Dry body of an underwater camera vehicle; 20 a year, 10 bar outside. Datum: mid-length on the axis, x aft, angles from the top toward the left.

- Saddle and ducts fit 110 mm outside. Trays 99.4 mm across slide 124 mm into each end.
- An upright tunnel, 75 mm outside, crosses at x = 0.
- End plugs: 102.9 mm across, 17 deep, 104.3 over the first 6.5; a 2.5 mm O-ring on a 99 mm root, 11 to 14 deep; M3 threads at 0, 120 and 240°, 4.5 from the end.
- Pod leads, 9.5 mm: x = -33, ±66° and ±114°.
- Connector bosses, 17.9 mm spigots: x = 125, 0°; 135, ±90°; -79, -40°; -55, ±25°; -67, 180°.
- Converter: M5 screws from outside with 10 mm seal washers, x = 94 and 124, 180°.
- Duct keys, 29 x 7.7 mm, lengthwise, 1.2 deep: x = 86, ±90°.

Stock 6061 tube gives the 110 mm outside directly. With a 4 mm wall the bore is 102 mm, which passes the trays. The hoop stress at 10 bar is 1 x 110 / (2 x 4) = 14 MPa. I saw it 338 mm long: two bays of 124 mm and the 75 mm tunnel, with 7.5 mm to spare beside each tray.

The ends are turned to 103 mm for the O-rings. That leaves 2 mm for a 2.5 mm cord, a squeeze of 20%. The first 7 mm are opened to 104.4 mm, so the ring passes the screw holes untouched and is squeezed only on the taper behind them.

The tunnel's openings are 75.3 mm and the bosses' holes 18 mm, both close enough to weld. Each converter screw gets a 12 mm spot face, because its seal washer needs a flat. The keyways are 1.5 mm deep and leave 2.5 mm of wall.

The model, in CadQuery:

```python
"""Hull, from its middle: z runs aft (the brief's x), x up and y to the left.

WAY_X, BRICK_X, DRAW_X, KEY_X and the x in PORTS count aft from a point HULL_X = 137 ahead of the middle.
"""

import math

import cadquery as cq


def polar(radius, angle):
    return radius * math.cos(math.radians(angle)), radius * math.sin(math.radians(angle))


CLEAR = {3: 3.4, 5: 5.5}  # ISO 273
UP = (0, 0, 1)
SIDES = (-1, 1)


def radial(radius, angle, z):
    """Mouth and way of a hole that runs toward the z axis."""
    return (*polar(radius, angle), z), (*polar(-1, angle), 0)


HULL_X = 137
HULL_D = 110
HULL_BORE = 102
HULL_HALF = 169
HULL_SEAT, SEAT_DEPTH, RIM_SCREW = 103, 18, 4.5
RELIEF_DEPTH, HULL_RELIEF, HULL_LEAD_IN = 7, 104.4, 2  # 20 degrees
RIM_CHAMFER, RELIEF_CHAMFER = 0.5, 0.3
HULL_END = [(HULL_D, HULL_HALF), (HULL_RELIEF, HULL_HALF), (HULL_RELIEF, HULL_HALF - RELIEF_DEPTH), (HULL_SEAT, HULL_HALF - RELIEF_DEPTH - HULL_LEAD_IN),
            (HULL_SEAT, HULL_HALF - SEAT_DEPTH), (HULL_BORE, HULL_HALF - SEAT_DEPTH - 1)]
HULL = [(HULL_D, -HULL_HALF), *HULL_END, *[(d, -z) for d, z in HULL_END[:0:-1]]]
RING_ANGLES = (0, 120, 240)
POD_ANGLES = (66, 114, -66, -114)
WAY_X = 104
WAY_D = 9.5
BRICK_X, DRAW_PITCH, DRAW_SEAT = 246, 30, (12, 0.5)  # the converter, and the spot faces of the two screws that draw its shoe on the wall
DRAW_X = [BRICK_X + s * DRAW_PITCH / 2 for s in SIDES]
KEY_X, KEY_SIZE, KEY_DEPTH = 223, (30, 8), 1.5  # a keyway in each side sets the ducts in line with the pods
PORTS = {"tether": (262, 0), "depth": (272, 90), "test": (272, -90), "wheels": (58, -40), "lift": (82, 25), "lamps": (82, -25), "anode": (70, 180)}  # x, angle
BOSS_HOLE = 18
# mouth, way, diameter, depth
HULL_HOLES = [(*radial(HULL_D / 2, a, s * (HULL_HALF - RIM_SCREW)), CLEAR[3], 5) for s in SIDES for a in RING_ANGLES]
HULL_PORTS = [(*radial(HULL_D / 2, a, WAY_X - HULL_X), WAY_D, 6) for a in POD_ANGLES]
HULL_PORTS += [(*radial(HULL_D / 2, 180, x - HULL_X), CLEAR[5], 5) for x in DRAW_X]
HULL_PORTS += [(*radial(HULL_D / 2, a, x - HULL_X), BOSS_HOLE, 7) for x, a in PORTS.values()]
TUNNEL_D = 75
TUNNEL_HOLE = TUNNEL_D + 0.3


def drill(body, *holes):
    """Cuts drilled holes."""
    for at, along, d, depth in holes:
        body = body.cut(
            cq.Workplane(cq.Plane(at, UP, along))
            .workplane(offset=-0.5)
            .circle(d / 2)
            .extrude(depth + 0.5)
        )
    return body


hull = (
    cq.Workplane("XZ")
    .polyline([(d / 2, z) for d, z in HULL])
    .close()
    .revolve(360, (0, 0, 0), (0, 1, 0))
)
hull = hull.faces(">Z or <Z").edges(cq.selectors.RadiusNthSelector(0)).chamfer(RELIEF_CHAMFER)
hull = hull.faces(">Z or <Z").edges(cq.selectors.RadiusNthSelector(-1)).chamfer(RIM_CHAMFER)

hull = hull.cut(cq.Workplane("YZ").circle(TUNNEL_HOLE / 2).extrude(HULL_D, both=True))

for s in SIDES:
    key_plane = cq.Plane((0, s * (HULL_D / 2 - KEY_DEPTH), KEY_X - HULL_X), UP, (0, s, 0))
    hull = hull.cut(cq.Workplane(key_plane).slot2D(*KEY_SIZE).extrude(KEY_DEPTH))

hull = drill(hull, *[(*radial(HULL_D / 2, 180, x - HULL_X), *DRAW_SEAT) for x in DRAW_X], *HULL_HOLES, *HULL_PORTS)

result = hull
```
